- Hollow shaft of a stepper motor that drives a ball screw directly: 0.2 N m, and 375 N of thrust both ways. 2,000 a year.
- Datum: the face that the thrust bearings rest on; plus is rearward.
- Thrust pair: bore 10 mm, from 0 to −10 mm, clamped by an M10 × 0.5 nut 4 mm long.
- Rotor cores: bore 9.52 mm, from 3.7 to 29.7 mm, with a key tab 1.97 mm wide that reaches in to 4.25 mm from the axis. An axial magnet lies between them, and the shaft must not short its field.
- Rear bearing: bore 8 mm, from 31.5 to 36.5 mm.
- Ball screw, fitted last, from the front: a 1:20 taper stub from −16 to −3.5 mm, 5.9 mm across at its thick end. It has a 5.96 mm tang in front and an M3 thread in its end. An M3 × 40 screw with a 5.5 mm head draws it in from the rear with 2 kN.

Steel that carries flux would bridge the magnet, so the shaft is 303 stainless, which is close to non-magnetic. Taper, thrust journal, shoulder and thread are turned in one chucking. Slot and keyway are milled, and all seats are ground in one holding so that they run true together.

A 13 mm collar backs the thrust pair. The diameters then step down rearward, 9.5 mm for the cores and 8 mm for the bearing, so each part slides on from behind. In front, the hub drops to 9.3 mm past the thread to let the nut on.

The hub runs to −18 mm. It holds the stub's taper in a wall of at least 1.65 mm, and a 6 mm slot across its end takes the tang.

The draw screw's head sits 6 mm deep in the rear end, on the shaft itself. Around the 3.4 mm hole it bears on 14.7 mm², so 2 kN gives 136 MPa. The keyway is 2 mm wide and 0.6 mm deep.

The part in CadQuery (millimetres):

```python
"""Rotor shaft. Origin on the collar's face that bears on the thrust bearings; the cores and the rear bearing are toward +z."""

import cadquery as cq
from math import radians, tan

CLEAR = {2: 2.4, 2.5: 2.9, 3: 3.4, 4: 4.5}
DRILL_POINT = 118
EDGE = 0.3
TANG_W = 6
TANG_L = 2.5
TAPER_D, TAPER, TAPER_L = 6, 1 / 20, 15.5       # DIN 228 metric taper 6, shortened; it centres the screw in the rotor without play
BEARING_688 = (8, 16, 5, 10.6)
BEARING_71800 = (10, 19, 5, 13.1)
PAIR_L = 2 * BEARING_71800[2]
MOTOR_L = 47
PILOT_H = 8                     # the pilot on the motor's face; it houses the ring that preloads the thrust pair
CAP_L = 8
STACK_L = MOTOR_L - 2 * CAP_L
SPIGOT_H = 1.8
ROTOR_GAP, REAR_BEARING_IN = 0.4, 1
SHAFT_D, COLLAR_D, HUB_D, HUB_L, SHAFT_PROUD = 9.5, 13, 9.3, 18, 0.5
STUB_BORE, DRAW_SINK = (5, 30), (5.7, 6)
KEY_W, KEY_DEEP, KEYWAY_FROM = 2, 0.6, 2.5
SHOULDER_RELIEF = (0.2, 1.1)
LOCK_NUT_L = 4
LOCK_THREAD_IN = 0.5
RING_L = 4.5
STATOR_Y = -CAP_L
STACK_END_Y = STATOR_Y - STACK_L
THRUST_Y = PILOT_H - RING_L - PAIR_L
ROTOR_Y = STATOR_Y - SPIGOT_H - ROTOR_GAP
REAR_BEARING_Y = STACK_END_Y + REAR_BEARING_IN
WASHER_Y = REAR_BEARING_Y - BEARING_688[2]
COLLAR_L, SHANK_L, SHAFT_L = THRUST_Y - ROTOR_Y, THRUST_Y - REAR_BEARING_Y, THRUST_Y - WASHER_Y + SHAFT_PROUD
LOCK_THREAD = (PAIR_L + LOCK_THREAD_IN, PAIR_L + LOCK_THREAD_IN + LOCK_NUT_L)


def revolved(profile):
    """A solid of revolution about z from (radius, z) points."""
    return cq.Workplane("XZ").polyline(profile).close().revolve(360, (0, 0), (0, 1))


def point_length(d):
    return d / 2 / tan(radians(DRILL_POINT / 2))


def seat(d, deep, lead_in=EDGE):
    """A flat-bottomed bore with a lead-in, from z = 0 toward -z."""
    return revolved([(0, 0), (d / 2 + lead_in, 0), (d / 2, -lead_in), (d / 2, -deep), (0, -deep)])


def taper_d(depth):
    """The taper's diameter at that depth in the rotor shaft."""
    return TAPER_D - TAPER * depth


front, rear, relief_deep, relief_w = BEARING_71800[0] / 2, BEARING_688[0] / 2, *SHOULDER_RELIEF
shaft = revolved([(0, -HUB_L), (HUB_D / 2 - EDGE, -HUB_L), (HUB_D / 2, EDGE - HUB_L), (HUB_D / 2, -LOCK_THREAD[1]), (front, front - HUB_D / 2 - LOCK_THREAD[1]), (front, 0),
                  (COLLAR_D / 2, 0), (COLLAR_D / 2, COLLAR_L), (SHAFT_D / 2, COLLAR_L), (SHAFT_D / 2, SHANK_L - 0.2), (SHAFT_D / 2 - 0.2, SHANK_L),
                  (rear, SHANK_L), (rear, SHAFT_L - EDGE), (rear - EDGE, SHAFT_L), (0, SHAFT_L)])

# reliefs at the three shoulders, and the thread's run-out
reliefs = (
    cq.Workplane("XZ")
    .pushPoints([(front - relief_deep, -relief_w), (SHAFT_D / 2 - relief_deep, COLLAR_L), (rear - relief_deep, SHANK_L)])
    .rect(relief_deep, relief_w, centered=False)
    .pushPoints([(HUB_D / 2, -LOCK_THREAD[0])])
    .rect(front - HUB_D / 2, relief_w, centered=False)
    .revolve(360, (0, 0), (0, 1))
)
shaft = shaft.cut(reliefs)

through = cq.Workplane("XY", origin=(0, 0, -HUB_L - 1)).circle(CLEAR[3] / 2).extrude(HUB_L + SHAFT_L + 2)
shaft = shaft.cut(through)
shaft = shaft.cut(seat(*DRAW_SINK).translate((0, 0, SHAFT_L)))      # the draw screw's head bears on the shaft itself

bore, deep = STUB_BORE
stub_bore = revolved([(0, 0), (TAPER_D / 2, 0), (taper_d(TAPER_L) / 2, TAPER_L), (bore / 2, TAPER_L), (bore / 2, deep), (0, deep + point_length(bore))])
shaft = shaft.cut(stub_bore.translate((0, 0, -HUB_L)))

tang_slot = cq.Workplane("XY", origin=(0, 0, -HUB_L)).rect(TANG_W, COLLAR_D).extrude(TANG_L)
shaft = shaft.cut(tang_slot)

keyway = (
    cq.Workplane("YZ", origin=(SHAFT_D / 2 - KEY_DEEP, 0, SHANK_L))
    .slot2D(2 * (SHANK_L - KEYWAY_FROM), KEY_W, 90)
    .extrude(COLLAR_D / 2)
)
shaft = shaft.cut(keyway)

result = shaft
```
